- Carries three welding power units low in a machine frame, with room behind them for their leads.
- Datum: the frame's front left corner, x to the right, y to the rear.
- It lies on three level rails that run along x. Each has an 8 mm slot for M6 nuts, at y = 60, 660 and 1200. The front rail ends at y = 80; the second begins at y = 640.
- Free width: from a leg at x = 80 to a cabinet wall at x = 1056.
- Units: 14.1 kg each, 215 wide and 420 deep, centred at x = 232, 540 and 848. Their feet stand at y = 135 and 485. They are slid in from the front.
- Dust and some spatter. 40 a year.

Units that slide in from the front want a flat shelf without a lip, so this is one plain sheet, 970 x 1175 mm, laser cut and powder coated.

Thickness follows from the 560 mm between the first two rails. The three units weigh 416 N. Taken as a simple span, 3 mm steel is stressed to about 23 MPa and sags some 2.4 mm, its own weight included. At 2 mm it would sag about 7 mm, and the units would lean. A fold along the front would lie over the rail and do nothing for this span. Folds along the two sides would stiffen a thinner sheet, but downward they would foul the rails, and upward they would hold up only the sides and leave the middle unit, some 460 mm from the nearer one, to sag.

Six 6.6 mm holes, two over each rail's slot, take M6 screws. The sheet ends 2 mm from the leg and 4 mm from the cabinet. Behind the units some 700 mm of it stays free for the leads.

The part in build123d (millimetres):

```python
"""Shelf. Takes the welding units, and their leads behind them. Origin: under its front left corner."""

from build123d import *

UNDER = (Align.CENTER, Align.CENTER, Align.MAX)
CUT = Mode.SUBTRACT
CLEAR = {3: 3.4, 4: 4.5, 5: 5.5, 6: 6.6, 8: 9}
GRID = 40
HALF, POST = GRID / 2, 2 * GRID
MID_RAILS = (660, 1200)
MULLIONS = (1080, 1290, 2830)
CABINET_X = (MULLIONS[0] - HALF - 4, MULLIONS[-1] + HALF + 4)
SHELF_T = 3


def drilled(d, depth):
    Cylinder(d / 2, depth, align=UNDER, mode=CUT)


SHELF_X, SHELF_Y = (POST + 2, CABINET_X[0] - 4), (45, MID_RAILS[1] + HALF)
SHELF_SCREWS = [(x, y) for y in (60, *MID_RAILS) for x in (105, 1025)]

with BuildPart() as shelf:
    with BuildSketch():
        RectangleRounded(SHELF_X[1] - SHELF_X[0], SHELF_Y[1] - SHELF_Y[0], 4, align=Align.MIN)
    extrude(amount=SHELF_T)
    with Locations(*[(x - SHELF_X[0], y - SHELF_Y[0], SHELF_T) for x, y in SHELF_SCREWS]):
        drilled(CLEAR[6], SHELF_T)

result = shelf.part
```
